This is the lower of two buoyant halves that close round a 240 mm pressure housing and form the 305 mm hull of a 4,000 m underwater vehicle; it must lift at least 8 kg in sea water, stand 405 bar and rest in deck cradles under about 1.3 kN. Measured from mid-length and the hull axis, 5 mm thick end fairings begin at +611 and −613 mm and reach over its ends, frame rings stand at ±638, a 12.7 mm band passes at −105, and an 8 mm pin stands 12 mm down from the housing at 0. It carries two sonar trays of 380 × 52 × 18 mm at +360, 60° either side of the keel with their backs at radius 132 and cables running forward, and two ballast stacks of 240 × 54 × 16 at ±330 on the keel, held by M4 screws ±182 along and ±16 across from each tray's middle, and ±90 along from each stack's; two 14 mm anodes at mid-length, 20° either side of the keel, must be changeable from outside, and five shells are needed a year.

The shell must be hull, float and sensor mount at once, so it is solid syntactic foam of 0.45 g/cm³. About 16 litres lift 16 × (1.025 − 0.45) = 9 kg. At five a year it is milled.

The bore is 240.06 mm. Full diameter ends at ±610.5, and lips of radius 145.5 run on to ±637.8, which leaves 2 mm under the fairings. The seam face stops 0.5 mm short of the axis plane, so the halves close on the housing and not on each other. The band lies in a groove 1.5 mm deep with round flanks.

Foam shrinks more under pressure than the trays and ballast do. All four pockets are therefore 3 mm longer than their contents, but only 0.6 wider. The ballast floor lies at 134, so a 16 mm stack ends at 150, just inside the skin at its edges. Blind holes take bonded inserts. A 14 mm channel leads each sonar cable forward, and two 22 mm holes reach the anodes.

CAD program (build123d, mm):

```python
"""Lower shell, drawn upside down: +Z points to the keel."""

import math
from collections import namedtuple
from build123d import *

FORE = (1, 0, 0)
UP = (0, 0, 1)
SIDES = (-1, 1)
HANGING = (Align.CENTER, Align.CENTER, Align.MAX)
Bore = namedtuple("Bore", "at along d depth tap thread pitch sink ream", defaults=(0, 0, 0, 0, 0))


def sin(angle):
    return math.sin(math.radians(angle))


def cos(angle):
    return math.cos(math.radians(angle))


def around(x, radius, angle):
    return (x, -radius * sin(angle), radius * cos(angle))


def inward(angle):
    return around(0, -1, angle)


def plain(at, along, d, depth):
    return Bore(at, along, d, depth)


def drilled(holes, lead=1.5):
    """What drill, reamer, tap and countersink take away; depths are to the end of the full diameter."""
    cutters = []
    for h in holes:
        r, mouth = h.d / 2, (h.tap or h.ream or h.d) / 2
        points = [(0, -lead), (h.sink / 2 + lead, -lead), (mouth, h.sink / 2 - mouth)] if h.sink else [(0, -lead), (mouth, -lead)]
        points += [(mouth, h.thread), (r, h.thread), (r, h.depth)] if h.tap else [(mouth, h.depth)]
        section = Face(Wire.make_polygon([(a, 0, b) for a, b in [*points, (0, h.depth + 0.3 * h.d)]]))
        cutters.append(Solid.revolve(section, 360, Axis.Z).moved(Plane(h.at, z_dir=h.along).location))
    return cutters


def outline(points, plane=Plane.XY):
    """A face through points; a third number makes the way to that point an arc of that radius, positive clockwise."""
    with BuildSketch() as sketch:
        with BuildLine():
            for a, b in zip(points, [*points[1:], points[0][:2]]):
                RadiusArc(a[:2], b[:2], b[2]) if len(b) > 2 else Line(a[:2], b[:2])
        make_face()
    return plane * sketch.sketch


HULL_R = 152.5
SEAM_X = 611  # nose and tail joints, from the middle
SEAM_GAP = 0.5
SKIN = 5  # wall of the nose and tail shells
SKIN_GAP = 2  # no mould forms the shells' inner face, so rings, lips and buoyancy blocks keep this far from it
RING_R = HULL_R - SKIN - SKIN_GAP
RING_X = (638, 726)  # inboard faces of the first and second frame ring
HOUSING_R = 120  # pressure housing
SHELL_BORE_R, SHELL_END, SHELL_SHOULDER = HOUSING_R + 0.03, RING_X[0] - 0.2, SEAM_X - SEAM_GAP
LIP_R, RELIEF_R = RING_R, 10  # the nose and tail shells reach over a lip at each end
KEY_D, KEY_L = 8, 24  # a dowel in the centre ring clocks each half shell
KEY_HOLE = plain((0, 0, HOUSING_R), UP, KEY_D + 0.2, KEY_L / 2 + 2)
INSERT_D, INSERT_L, GLUE = 7, 8, 0.1  # bonded inserts
BAND_X = -105
BAND_R, BAND_FLOOR = HULL_R - 1.5, 13  # the band lies in a shallow groove with round flanks
SONAR_ANGLE, SONAR_X, SONAR_FLOOR_R = 60, 360, 132  # the angle is from the keel
TRAY_SIZE, TRAY_CORNER, TRAY_PLAY, TRAY_SCREW = (380, 52, 18), 6.5, 0.6, (182, 16)
TRAY_END_PLAY = 3
TRAY_SCREWS = [(a * TRAY_SCREW[0], b * TRAY_SCREW[1]) for a in SIDES for b in SIDES]
CHANNEL_W = 14
KEEL_X = 330
KEEL_FLOOR = 134
KEEL_PLATE = (240, 54, 4)
KEEL_SCREW_X = 90
KEEL_INSERTS = [(a * KEEL_X + b * KEEL_SCREW_X, 0, KEEL_FLOOR) for a in SIDES for b in SIDES]
RING_ANODE_ANGLE, ANODE_WAY = 20, 22  # from the keel; the centre ring's anodes are changed through the lower shell
ANODE_HOLES = [plain(around(0, HULL_R, a), inward(a), ANODE_WAY, HULL_R - HOUSING_R + 1) for a in (-RING_ANODE_ANGLE, RING_ANODE_ANGLE)]


def half_shell():
    """A half tube of syntactic foam, its crown up."""
    end = [(SHELL_SHOULDER, HULL_R), (SHELL_SHOULDER, LIP_R), (SHELL_SHOULDER + RELIEF_R, LIP_R - RELIEF_R, -RELIEF_R),
           (SHELL_SHOULDER + 2 * RELIEF_R, LIP_R, -RELIEF_R), (SHELL_END, LIP_R), (SHELL_END, SHELL_BORE_R)]
    with BuildPart() as shell:
        revolve(outline([(0, HULL_R), *end, (0, SHELL_BORE_R)]), Axis.X, 180)
        mirror(about=Plane.YZ)
        split(bisect_by=Plane.XY.offset(SEAM_GAP))
        with BuildSketch():
            with Locations((BAND_X, BAND_R + RELIEF_R)):
                SlotCenterToCenter(BAND_FLOOR, 2 * RELIEF_R)
        revolve(axis=Axis.X, revolution_arc=180, mode=Mode.SUBTRACT)
        add(drilled([KEY_HOLE]), mode=Mode.SUBTRACT)
    return shell.part


def sonar_floor(side):
    return Plane(around(SONAR_X, SONAR_FLOOR_R, side * SONAR_ANGLE), x_dir=FORE, z_dir=around(0, 1, side * SONAR_ANGLE))


with BuildPart() as shell:
    add(half_shell())
    for side in SIDES:
        with BuildSketch(sonar_floor(side)):
            RectangleRounded(TRAY_SIZE[0] + TRAY_END_PLAY, TRAY_SIZE[1] + TRAY_PLAY, TRAY_CORNER)
            Rectangle(SHELL_END - SONAR_X + 1, CHANNEL_W, align=(Align.MIN, Align.CENTER))
        extrude(amount=30, mode=Mode.SUBTRACT)
        with BuildSketch(sonar_floor(side)):
            with Locations(*TRAY_SCREWS):
                Circle((INSERT_D + GLUE) / 2)
        extrude(amount=-INSERT_L - 1, mode=Mode.SUBTRACT)
    with BuildSketch(Plane.XY.offset(KEEL_FLOOR)):
        with GridLocations(2 * KEEL_X, 0, 2, 1):
            RectangleRounded(KEEL_PLATE[0] + TRAY_END_PLAY, KEEL_PLATE[1] + TRAY_PLAY, TRAY_CORNER)
    extrude(amount=30, mode=Mode.SUBTRACT)
    with Locations(*KEEL_INSERTS):
        Cylinder((INSERT_D + GLUE) / 2, INSERT_L + 2, align=HANGING, mode=Mode.SUBTRACT)
    add(drilled(ANODE_HOLES), mode=Mode.SUBTRACT)

result = shell.part
```
